Hollow motor shaft of a robot's wrist joint. Heights are from the joint's output end.
- Gear input: bears on the shaft's end at 18.5 mm, centred by a Ø24 recess 2 mm deep; four M2.5 screws on Ø19 reach 5 mm in.
- Lip seal for Ø24, from 23 to 27 mm.
- Bearings 25 × 37 × 7 from 28 mm and 20 × 32 × 7 from 56 mm. An 80 N spring pushes the second toward the first.
- Rotor: 24 mm bore, 39 to 54 mm, bonded.
- Brake disc and encoder hub: 18 mm bores between 67.5 and 84.5 mm. The disc must slide but not turn; an M3 set screw at 81.75 mm clamps the hub.
- A Ø13 tube turns separately inside.
- 3,000 rpm; motor torque up to 0.7 N m, brake 0.6 N m.
- 1,500 a year.

Torque is small here; surfaces and roundness matter more. The seal's lip runs at 314 × 0.012 = 3.8 m/s, so its land must be hard and ground. 42CrMo4 takes that treatment and also holds small threads well in a wall of 5 mm.

The shaft steps down from a Ø28.6 collar, so everything slides on from one end or the other. The front bearing goes on from the gear's end up to the collar at 35 mm; rotor and rear bearing come from the brake's end. The spring's force passes through a shoulder at 56 mm and through the collar into the front bearing, which keeps the shaft free of end play. Both journals are 0.01 mm over size for a press fit.

The bore is 14 mm, 0.5 mm clear of the tube. On the Ø17.96 tail one flat, 8.4 mm off the axis, drives the brake disc and still lets it slide. The encoder hub's set screw bears on the same flat.

CAD program (build123d, mm):

```python
"""Small shaft."""

import math
from typing import NamedTuple
from build123d import *

LEAD = 0.5  # lead-in chamfer
EDGE = 0.3  # edge break, and lead-in on thin walls
SLIP = 0.02  # off the radius of a pilot or bonded shaft; where that is a bought part, on the radius of its bore
SEAT = 0.005  # on the radius of a bearing journal, k5
BEARING_PLAY = 0.01  # off the radius of the seal's land, which also centres the gear input
GAP = 0.5  # between faces that must not touch
PITCH = {2: 0.4, 2.5: 0.45, 3: 0.5, 4: 0.7, 5: 0.8, 6: 1, 8: 1}  # the M8 is a fine thread


class SMALL_COUPLING:
    r, rim, band = 41.5, 3, 6
    groove_r, spigot_r, play, bore_r, length = 39.7, 36, 0.02, 30, 10
    screw, screw_length, screws, head, key = 2.5, 8, 20, 5.6, 1.5  # ISO 10642


SUNK = 0.1


class Socket(NamedTuple):
    """A keyed socket that lies flat on a board."""

    x: float  # the middle of its mouth
    y: float
    facing: float
    height: float  # from the board to its contacts
    plug: float  # how far the mated plug stands out of the mouth
    pitch: float = 0
    side: int = 1  # -1: under the board


XT30 = (2.6, 8, 5)
MICRO_FIT = (2.5, 7.7, 3)
GH = (2.2, 2.5)


class SMALL:
    name = "Small"
    output = branch = SMALL_COUPLING
    belly, top, corner = (43.5, 42), (40, 119), 7
    axis_z, shoulder_x, root_r, blend = 53, 51, 41.5, 9
    rim_z, slant = 75, 24
    cap_screw_r, cap_screw_angles, cap_screw_length = 35, (60, 180, 300), 12
    cap_notch = 6  # each screw's recess runs so far outward, and opens as a notch in the cap's edge
    port = None
    cap_wall, cap_seat_z, pillar_top = 2, 113, 107
    room_r, ledge_r, ledge_top, neck_wall, neck_flange, chamber_r = 38.8, 30.5, 48, 4.5, 6, 37
    web_top, ring_r, ring_top, land_r = 7.5, 38.5, 5, 35
    gear_size, gear_r, gear_z, gear_top, brim = 17, 40, 16, 33, 1.2
    spline_r, flex_r, race_r = 30, 21.5, 31
    gear_screw, gear_screw_length, gear_screw_r, gear_screw_start = 3, 25, 37, 0.5
    frame_screw, frame_screw_length, frame_screw_r = 4, 12, 34.5
    frame_screw_angles, frame_dowel_angle = (30, 90, 150, 210, 270, 330), 240
    output_screw_length, output_screw_r = 8, 27
    wave_seal_r, wave_seal, wave_seat, shaft_z, wave_hub_r = 13, 4, 15.5, 18.5, 15.5
    wave_screw, wave_screw_length, wave_screw_r = 2.5, 8, 9.5
    flange_top, frame_r, frame_top, nose_r = 42, 30, 59, 20.5
    front_bearing, front_z, seal_r = (25, 37, 7), 28, 16  # 6805
    rear_bearing, rear_z = (20, 32, 7), 56  # 6804
    spring_strip, spring_free, spring_newtons = 0.4, 2.8, 80
    stator_r, stator_bore_r, stator_z, stack, end_turns, rotor_bore_r = 25, 16, 40, 13, 3, 12
    plate_top, plate_screw, plate_screw_length, plate_screw_r = 67.5, 2.5, 14, 27.5
    brake_r, brake_top, brake_screw_r, brake_screw_length = 23.5, 78.5, 20.5, 14
    tail_r, flat_r, shaft_bore_r = 9, 8.4, 7
    tube_r, tube_bore_r, tube_bearing = 6.5, 5, (12, 18, 4)  # 6701
    motor_ring, output_ring = (15.5, 21), (8.5, 13)
    pillar_r, board_r = 27, 31
    harness_wire, motor_wire, riser_r = 1.8, 1.4, 35.5
    tube_power, tube_signal = Socket(-17.5, -9, 90, *MICRO_FIT), Socket(20.5, 1.5, 180, *GH)
    branch_power, branch_signal = Socket(14, -15.5, 0, *XT30), Socket(27, 0, 0, *GH, side=-1)
    motor_socket = Socket(-14, 17, 180, *MICRO_FIT)
    watts, amps, rated, peak, brake_torque = 140, 3, 31, 54, 0.6
    grams = dict(outer=220, inner=130, spline=80, flex=45, wave=60, stator=125, rotor=32, brake=105, disc=14, front=22, rear=18, tube=3)


BRAKE_PILOT = 1
SEAL_STEP = 0.5
WAVE_SCREW_ANGLES = (45, 135, 225, 315)
HUB = 6


def sin(a):
    return math.sin(math.radians(a))


def cos(a):
    return math.cos(math.radians(a))


def polar(r, a, z=0):
    return Vector(r * cos(a), r * sin(a), z)


def facing_down(r, angles, z):
    return [Pos(polar(r, a, z)) * Rot(180, 0, 0) for a in angles]


def corners(profile):
    """The (r, z) points of a closed profile; a third number chamfers that corner."""
    points = []
    for before, here, after in zip(profile[-1:] + profile, profile, profile[1:] + profile[:1]):
        if len(here) == 2:
            points.append(here)
            continue
        for other in (before, after):
            t = here[2] / math.dist(here[:2], other[:2])
            points.append((here[0] + t * (other[0] - here[0]), here[1] + t * (other[1] - here[1])))
    return points


def half_section(profile):
    with BuildSketch(Plane.XZ) as sketch:
        with BuildLine():
            Polyline(corners(profile), close=True)
        make_face()
    return sketch.sketch


def turned(profile):
    with BuildPart() as part:
        revolve(half_section(profile), Axis.Z)
    return part.part


class Holes(NamedTuple):
    """Like holes. Each goes down the z axis of its place."""

    name: str
    places: list
    d: float
    depth: float
    kind: str = "drill"  # drill, flat (flat bottom), ream or tap
    through: bool = False
    start: float = 0  # metal that stands above the place
    sink: float = 0  # diameter of a 90 degree countersink


def hole_profile(holes):
    """A blind thread's core hole goes three pitches deeper."""
    r, top, floor = holes.d / 2, holes.start, -holes.depth
    mouth = [(r, r - holes.sink / 2), (holes.sink / 2 + SUNK, SUNK), (0, SUNK)] if holes.sink else [(r, top), (0, top)]
    if holes.kind == "tap" and not holes.through:
        pitch = PITCH[holes.d]
        return [(0, floor - 3 * pitch), (r - pitch / 2, floor - 3 * pitch), (r - pitch / 2, floor), (r, floor), *mouth]
    return [(0, floor), (r, floor), *mouth]


def drill(*groups):
    """Cuts the holes in the part that is being built."""
    for holes in groups:
        cutter = turned(hole_profile(holes))
        with Locations(*holes.places):
            add(cutter, mode=Mode.SUBTRACT)


def race(bearing):
    """The radii of a ball bearing: bore, shoulder of the inner ring, shoulder of the outer ring, outside."""
    bore, outside = bearing[0] / 2, bearing[1] / 2
    land = 0.3 * (outside - bore)
    return bore, bore + land, outside - land, outside


def seal_land_r(s):
    return s.front_bearing[0] / 2 - SEAL_STEP


def brake_z(s):
    return s.plate_top - BRAKE_PILOT


def brake_hub_z(s):
    """The shaft's shoulder under the brake's hub."""
    return brake_z(s) + 1


def shaft_profile(s):
    front, collar, rear, shoulder = *race(s.front_bearing)[:2], *race(s.rear_bearing)[:2]
    land, seat, tail, end = seal_land_r(s) - BEARING_PLAY, s.rotor_bore_r - SLIP, s.tail_r - SLIP, s.brake_top + HUB
    front_top, rotor_z, rotor_top = s.front_z + s.front_bearing[2], s.stator_z - 1, s.stator_z + s.stack + 1
    return [
        (s.shaft_bore_r, s.shaft_z, EDGE), (land, s.shaft_z, LEAD), (land, s.front_z - GAP), (front + SEAT, s.front_z - GAP, EDGE),
        (front + SEAT, front_top), (collar, front_top), (collar, rotor_z), (seat, rotor_z),
        (seat, rotor_top + 1, EDGE), (min(shoulder, seat - LEAD), rotor_top + 1), (min(shoulder, seat - LEAD), s.rear_z), (rear + SEAT, s.rear_z), (rear + SEAT, brake_hub_z(s), EDGE),
        (tail, brake_hub_z(s)), (tail, end, EDGE), (s.shaft_bore_r, end, EDGE),
    ]


def shaft_holes(s):
    grip = s.wave_screw_length - (s.shaft_z - s.wave_seat)
    return [Holes("wave generator screws", facing_down(s.wave_screw_r, WAVE_SCREW_ANGLES, s.shaft_z), s.wave_screw, grip + 1.5, "tap")]


s = SMALL

with BuildPart() as part:
    revolve(half_section(shaft_profile(s)), Axis.Z)
    drill(*shaft_holes(s))
    with Locations((-s.flat_r, 0, brake_hub_z(s))):  # the flat that drives the brake's hub
        Box(s.tail_r, 2 * s.tail_r, s.top[1], align=(Align.MAX, Align.CENTER, Align.MIN), mode=Mode.SUBTRACT)

result = part.part
```
